The servo's roof has a shallow recess for a name label: 14.3 x 16.3 mm, 0.3 deep, corners of 0.5 radius, flat floor of glass-filled PBT. The label is stuck in by hand as one of the last steps. It must not stand above the roof, where fingers and the steering horn would catch its edge, and it has to survive dust, grease and wiping. There is no load on it. We need 20,000 a year.

Self-adhesive PET film stands up to grease and wiping better than paper, and a steel-rule die cuts it in one stroke. I make it 14 x 16 with 0.5 corners. That leaves 0.15 all round, enough to place it by hand without an edge riding up the recess's wall. At 0.15 thick it fills half the depth, so its edge stays 0.15 below the roof.

The part in CadQuery (millimetres):

```python
"""Label."""

import cadquery as cq

LABEL = (14, 16)
LABEL_THICK = 0.15
LABEL_R = 0.5

result = (
    cq.Workplane("XY")
    .rect(*LABEL)
    .extrude(LABEL_THICK)
    .edges("|Z")
    .fillet(LABEL_R)
)
```
